- Gantry beam and optical bench of a CO2 laser cutter. Datum: middle of its top; x along, y forwards.
- Legs: steel bars 50.8 mm below the datum, along y ±151 from x ±897 to ±1244, with M8 threads at x ±940 and ±1200.
- Rail: 15 mm wide, 1562 mm long, at y 168, M4 every 60 mm.
- Belt drive and idler at x ±875, y 100.
- Tube saddles at x -460 and 500, M5 at y -125 and -25.
- Mirror mounts near x 1065, M5.
- Supplies at x -1065, y ±100; flow switch between them.
- Housing ends: M5 at x ±1236, y ±76.
- Housing corners: M5 at x ±1000 and ±1170, y -178.
- End stops beyond the rail: M5 at x ±813, y 156 and 180.
- Switch bracket: M4 at x 838 and 850, y 137.
- Air hose's drag chain: 4.2 mm tapping screws at x -30, y 45 and 61.
- Earth screws: M6 at x ±1205, y 0.
- Cables rise at x ±1160, y 0, and cross to the right leg.
- Load: about 100 kg spread, beam included; a 3 kg head travels. The head's travel may change the sag by 0.05 mm.
- 60 a year.

Everything stands on one face, so the beam is a wide flat bench. An extrusion in 6063-T6 gives that face and closed cells in one step. It is 381 mm wide and 2500 mm long, with five cells. The top wall is 9 mm thick, for threads.

The steady load sags it less than 0.4 mm, and the mirrors are aligned with that in place. Only the head's travel matters: 30 N at the middle of 1880 mm gives 0.02 mm.

The section is extruded 2 mm deeper than needed. The two feet are milled back to the 50.8 mm height, so only they must be true. The rail's seat is milled too, beside a 2 mm shoulder that keeps the rail straight.

The M8 screws pass through holes in the top and bear on the cells' floor, which keeps their heads below the bench. A 50 mm hole at each end takes the cables, and the middle cell leads them across.

The part in CadQuery (millimetres):

```python
"""CO2 beam. A flat five-cell extrusion, open at its ends; its feet and the rail's seat are milled.

z is measured from the floor: the brief's datum, the middle of the top, lies at x 0, y 0, z 965.8.
"""

import math
import cadquery as cq

SIDES = (-1, 1)
CLEARANCE = {8: 9}
COUNTERBORE = {8: 14.5}
TAPPING_PILOT = 3.3


def grid(xs, ys):
    listed = [v if isinstance(v, (list, tuple)) else [v] for v in (xs, ys)]
    return [(x, y) for x in listed[0] for y in listed[1]]


def both(half, middle=0):
    return [middle - half, middle + half]


def row(count, pitch, middle=0):
    return [middle + (k - (count - 1) / 2) * pitch for k in range(count)]


RAIL_WIDTH = 15
RAIL_PITCH = 60
SHOULDER, SHOULDER_WIDE = 2, 6  # a seat is cut this deep, and what stays beside it is its datum
JACK_THICK = 16
BUFFER_LENGTH = 20
OVERRUN = 4
WELD_BLOCK_LENGTH = 18

LEG_X = (897, 1248)
LEG_Y = 188
LEG_BAR = 38.1
LEG_WEBS = both(LEG_Y - WELD_BLOCK_LENGTH - LEG_BAR / 2)
LEG_WAY = 1160
DECK_BEAM_X, DECK_BEAM_Y, DECK_BEAM_Z, CELL, CELL_FLOOR = 1250, 190.5, 915, 76.2, 5
BENCH_Z = DECK_BEAM_Z + 50.8  # the beam's top carries all the optics
CELL_ROOF = 9
TAP_DEPTH = CELL_ROOF + 3  # tapped holes break through into the cells
DECK_BEAM_SEAT_X = LEG_X[0] - 7
DECK_BEAM_SCREWS = grid([-1200, -940, 940, 1200], LEG_WEBS)
CORNER_SCREWS = grid([-1170, -1000, 1000, 1170], -178)
END_WALL_SCREWS = grid(both(1236), both(CELL))
TUBE_Y = -75
TUBE_SADDLE_SCREWS = grid(both(480, 20), both(50, TUBE_Y))
LENS_Y, MIRROR_X = 222, 1120
MIRROR_SCREWS = [
    (MIRROR_X - r * math.sin(math.radians(turn)), y + r * math.cos(math.radians(turn)))
    for y, turn in ((TUBE_Y, 45), (LENS_Y, 135))
    for r in (65, 90)
]
HV_SCREWS = grid(both(134, -1065), both(100))
FLOW_SCREWS = grid(both(51, -1030), 0)
CO2_EARTH = grid(both(1205), 0)
CO2_RAIL, CO2_RAIL_Y = 1562, 168
BELT_X = 875
BELT_Y = 100
BELT_DRIVE_SCREWS = grid(both(28, -BELT_X), both(52, BELT_Y))
SWITCH_BRACKET_SCREWS = grid([838, 850], 137)
AIR_CHAIN_SCREWS = grid(-30, both(8, 53))

STOP_X = CO2_RAIL / 2 + OVERRUN + BUFFER_LENGTH + JACK_THICK / 2
JACK_SCREWS = grid(both(STOP_X), both(12, CO2_RAIL_Y))
CO2_RAIL_SCREWS = grid(row((CO2_RAIL - 20) // RAIL_PITCH + 1, RAIL_PITCH), CO2_RAIL_Y)

beam = (
    cq.Workplane("YZ", origin=(0, 0, (DECK_BEAM_Z - SHOULDER + BENCH_Z) / 2))
    .rect(2 * DECK_BEAM_Y, BENCH_Z - DECK_BEAM_Z + SHOULDER)
    .extrude(DECK_BEAM_X, both=True)
    .edges("|X")
    .fillet(1.5)
)

shoulder = cq.Workplane(
    "XY", origin=(0, CO2_RAIL_Y - (RAIL_WIDTH + SHOULDER_WIDE) / 2, BENCH_Z)
).box(CO2_RAIL, SHOULDER_WIDE, SHOULDER, centered=(True, True, False))
beam = beam.union(shoulder)

cells = (
    cq.Workplane("YZ", origin=(0, 0, (DECK_BEAM_Z + CELL_FLOOR + BENCH_Z - CELL_ROOF) / 2))
    .rarray(CELL - 1, 1, 5, 1)
    .rect(CELL - 7, BENCH_Z - CELL_ROOF - DECK_BEAM_Z - CELL_FLOOR)
    .extrude(DECK_BEAM_X, both=True)
    .edges("|X")
    .fillet(2)
)
beam = beam.cut(cells)

for side in SIDES:
    seat = cq.Workplane(
        "XY", origin=(side * (DECK_BEAM_SEAT_X + DECK_BEAM_X) / 2, 0, DECK_BEAM_Z - SHOULDER)
    ).box(DECK_BEAM_X - DECK_BEAM_SEAT_X, 2 * DECK_BEAM_Y, SHOULDER, centered=(True, True, False))
    beam = beam.cut(seat)

beam = (
    beam.copyWorkplane(cq.Workplane("XY", origin=(0, 0, BENCH_Z)))
    .pushPoints(DECK_BEAM_SCREWS)
    .cboreHole(CLEARANCE[8], COUNTERBORE[8], BENCH_Z - DECK_BEAM_Z - CELL_FLOOR)
    .pushPoints(grid(both(LEG_WAY), 0))
    .hole(50)  # cable way
    .pushPoints(CORNER_SCREWS + END_WALL_SCREWS + JACK_SCREWS)
    .hole(5, TAP_DEPTH)
    .pushPoints(TUBE_SADDLE_SCREWS + MIRROR_SCREWS + HV_SCREWS + FLOW_SCREWS)
    .hole(5, TAP_DEPTH)
    .pushPoints(CO2_RAIL_SCREWS + SWITCH_BRACKET_SCREWS)
    .hole(4, TAP_DEPTH)
    .pushPoints(CO2_EARTH + BELT_DRIVE_SCREWS)
    .hole(6, TAP_DEPTH)
    .pushPoints([(BELT_X, BELT_Y)])
    .hole(8, TAP_DEPTH)
    .pushPoints(AIR_CHAIN_SCREWS)
    .hole(TAPPING_PILOT, TAP_DEPTH)
)

result = beam
```
